Please design the repeating sheet for one stator tooth. Twelve teeth, each a stack 16 mm long, close into a ring inside an aluminium housing.

From the motor axis:
- The housing bore is 35.00 mm and is shrunk on; the ring must be 0.05 mm larger.
- The rotor needs an 18 mm bore. It has ten poles and turns at up to 6,000 rpm.
- Each tooth carries 120 turns of 0.212 mm wire, about 0.24 mm over the enamel, plus insulation.
- A 2 mm dowel in the housing reaches in to radius 17.0, at the middle of one tooth's width. Any tooth may be the one that meets it.

The sheets of a stack must hold together before winding, and neighbouring teeth must line up when the ring is closed. Each motor takes 372, 31 to a stack, so we need about 2.2 million a year. The 32nd sheet of each stack is a separate part, with plain holes where this one interlocks, so that one stack parts from the next.

Ten poles at 6,000 rpm swing the field to and fro 500 times a second, so the iron has to be in thin insulated sheets. I use 0.5 mm electrical steel. At over two million a year, only a stamping die makes sense.

The tooth is 2.4 mm wide and ends in a 3.9 mm shoe. That leaves about 12 mm² beside it for the coil; 120 turns packed square take about 7 mm², and insulation and clearance take the rest.

One seam has a round tongue, the other a groove 0.01 mm larger in radius, so the teeth line up as the ring closes. The outer corners of the seams are rounded, which keeps weld spots below the shrink fit.

Two 1 mm pegs, half sheared 0.25 mm deep, press into the next sheet and hold the stack. Every tooth has a 2.1 mm slot in its back, down to radius 16.9, so any one fits the dowel.

CAD program (FreeCAD, mm):

```python
"""Lamination. Its two half-sheared pegs press into the pits of the next sheet."""

import math
import FreeCAD as App
import Part
from FreeCAD import Vector

FRAME = 40
TEETH = 12
SHEET = 0.5
STATOR_D, STATOR_BORE_D, SHRINK_FIT = 35, 18, 0.05  # the housing goes on at 160 C, and is still 0.02 tight at 100 C
TOOTH_PITCH = 360 / TEETH
WELD_GROOVE_R = 0.4
TOOTH_W, SHOE_W, SHOE_X, YOKE_X, TONGUE_R, TONGUE_AT = 2.4, 3.9, 9.6, 15.3, 0.3, 16.5
DIMPLE_D, DIMPLE_H, DIMPLE_SPOTS = 1, 0.25, [(10.6, 0), (15.6, 0)]  # they interlock each stack in the die
KEY_SLOT_W = 2.1
KEY_SLOT_X = 16.9
PRESS = 0.02
Z = Vector(0, 0, 1)


def polar(radius, angle):
    return radius * math.cos(math.radians(angle)), radius * math.sin(math.radians(angle))


def circle_of(radius, angles):
    return [polar(radius, a) for a in angles]


def sector(radius):
    """A slice of one tooth pitch, centred on X."""
    return Part.makeCylinder(radius, SHEET, Vector(), Z, TOOTH_PITCH).rotated(Vector(), Z, -TOOTH_PITCH / 2)


def round_off(sheet, points, radius):
    """Fillets the upright edges of the sheet that lie nearest the points."""
    middles = [Vector(x, y, SHEET / 2) for x, y in points]
    edges = [min(sheet.Edges, key=lambda e: e.CenterOfMass.distanceToPoint(m)) for m in middles]
    return sheet.makeFillet(radius, edges)


def lamination_sheet():
    """One tooth along X, with a tongue on one seam, a groove on the other and a key slot in its back."""
    seam, back = TOOTH_PITCH / 2, (STATOR_D + SHRINK_FIT) / 2
    yoke = sector(back).cut(Part.makeBox(2 * YOKE_X, FRAME, SHEET, Vector(-YOKE_X, -FRAME / 2, 0)))
    tooth = Part.makeBox(YOKE_X - SHOE_X, TOOTH_W, SHEET, Vector(SHOE_X, -TOOTH_W / 2, 0))
    shoe = Part.makeBox(2, SHOE_W, SHEET, Vector(SHOE_X - 2, -SHOE_W / 2, 0)).cut(sector(STATOR_BORE_D / 2))
    sheet = yoke.fuse([tooth, shoe]).removeSplitter()
    sheet = sheet.cut(Part.makeBox(2, KEY_SLOT_W, SHEET, Vector(KEY_SLOT_X, -KEY_SLOT_W / 2, 0)))

    corners = ((YOKE_X, TOOTH_W), (SHOE_X, TOOTH_W), (SHOE_X, SHOE_W), (KEY_SLOT_X, KEY_SLOT_W))
    sheet = round_off(sheet, [(x, side * y / 2) for x, y in corners for side in (-1, 1)], SHEET / 2)
    sheet = round_off(sheet, circle_of(back, (-seam, seam)), WELD_GROOVE_R)  # the weld spots lie below the fit

    tongue = Part.makeCylinder(TONGUE_R - 0.01, SHEET, Vector(*polar(TONGUE_AT, seam)))
    groove_at = Vector(*polar(TONGUE_AT, -seam))
    # half a turn keeps the cylinder's seam line out of the groove's wall
    groove = Part.makeCylinder(TONGUE_R, SHEET, groove_at).rotated(groove_at, Z, 180)
    return sheet.fuse(tongue).removeSplitter().cut(groove)


lamination = lamination_sheet()
pegs = [Part.makeCylinder((DIMPLE_D + PRESS) / 2, DIMPLE_H, Vector(x, y, SHEET)) for x, y in DIMPLE_SPOTS]
pits = [Part.makeCylinder(DIMPLE_D / 2, DIMPLE_H, Vector(x, y, 0)) for x, y in DIMPLE_SPOTS]
lamination = lamination.fuse(pegs).cut(pits).removeSplitter()

result = lamination
Part.show(result)
```
